- Two of these guide a tracked machine as it jacks itself up by 60 mm on a plate and foot below it.
- Datum: floor of the rod's seat in the plate, z = 0. The seat is a 15.88 mm bore, 6 mm deep; below it 6 mm of plate remain, open from underneath.
- Guide: an acetal block with a 16 mm bore, from z = 12 to 122 when the machine is down and 72 to 182 when it is up. Its lowest 4 mm hold a rubber wiper for a 16 mm rod.
- A deck lies above at z = 191 when the machine is down.
- Load: the jack pushes 58 mm beside the foot's centre with 650 N. Each rod takes half of that moment, 19 N m.
- Wet sand and cement below the wiper; 300 a year.

**Length.** The guide must stay all but filled at full lift, when its top is at 182. The rod is 181 mm long, 1 mm short of that, and with the machine down it stops 10 mm under the deck.

**Diameter.** It is ground to 15.86, which leaves 0.14 in the guide for the acetal's swelling and warmth. Over about 106 mm of bearing length that tips the machine by less than 0.1°. The same diameter enters the seat with 0.02 to spare, so the rod needs no step and can be ground centreless from end to end.

**Strength.** An M8 thread, 19 mm deep, in the lower end takes a screw from below. At that weakest section 19 N m gives about 52 MPa, roughly a quarter of what stainless 303 yields at.

Stainless steel keeps the sliding surface free of rust, which would wear out the wiper. The upper end has a 1 mm chamfer that leads it into the guide.

The part in CadQuery (millimetres):

```python
"""Guide rod."""

import cadquery as cq

LEAD_IN = 0.5
ROD_D = 16
ROD_PLAY = 0.14
ROD_L = 181


r = (ROD_D - ROD_PLAY) / 2
rod = (
    cq.Workplane("XY")
    .circle(r)
    .extrude(ROD_L)
    .faces("<Z")
    .edges()
    .chamfer(LEAD_IN)
    .faces(">Z")
    .edges()
    .chamfer(1)
)
rod = rod.cut(cq.Workplane("XY").circle(8 / 2).extrude(19))

result = rod
```
